- Ties the two rails of a fruit crusher's steel frame together and supports one side of its lift-off hopper.
- The rails' inner faces are 160 mm apart. They are 20 mm high, and all top faces must be level.
- Measured outward from the machine's middle, the hopper's ledge lies on top from 74 to 86 mm. A welded steel pad, 5 mm thick, covers 81 to 99 mm.
- Two M5 clamp screws come down through the pad at 94 mm, 12 mm either side of the tube's mid-length, and stand out up to 4 mm below it.
- Pulp falls just inside 74 mm; keep out of its way.
- Load: up to 200 N down from the hopper. Juice and hose water run over it.
- Two per machine, 20,000 a year.

The seat has to reach from 74 to 99 mm, so the member is 25 mm wide, and the rails set its height at 20 mm. Rectangular mild steel tube with a 2 mm wall does this as bought. Strength doesn't decide it: 200 N at mid-span, taken as simply supported, gives 8 N m and under 10 MPa. The wall suits welding to the rails.

It is sawn square to 160 mm and butts between the rails. Two 5.5 mm holes, 12 mm either side of the middle and 7.5 mm off the centre line, go through both walls. The upper ones let the clamp screws' ends pass, and the lower ones drain the tube. Drilling straight through makes both in one stroke. The tube is powder coated with the welded frame.

The model, in OpenSCAD:

```openscad
// Cross tube. The origin is at its centre, 86.5 mm out from the machine's middle; x runs along the tube, and -y points outward.

$fn = 96;

M5_HOLE = 5.5;
TUBE = 20;
TUBE_R = 2.5;
TUBE_WALL = 2;
RAIL_Y = 90;
CROSS_W = 25;
CROSS_X = 86.5;
SPAN = 2 * RAIL_Y - TUBE;
CLAMP_X = 94;
CLAMP_Y = 12;
SIDES = [-1, 1];
eps = 0.01;

module rounded_rect(width, height, r) {
    offset(r = r)
        square([width - 2 * r, height - 2 * r], center = true);
}

// A length of the frame's tube along x.
module tube(width, length) {
    rotate([90, 0, 90])
        linear_extrude(height = length, center = true)
            difference() {
                rounded_rect(width, TUBE, TUBE_R);
                rounded_rect(width - 2 * TUBE_WALL, TUBE - 2 * TUBE_WALL, TUBE_R - TUBE_WALL);
            }
}

difference() {
    tube(CROSS_W, SPAN);

    // pass the clamp screws above, and drain the tube below
    for (s = SIDES)
        translate([s * CLAMP_Y, CROSS_X - CLAMP_X, 0])
            cylinder(h = TUBE + 2 * eps, d = M5_HOLE, center = true);
}
```
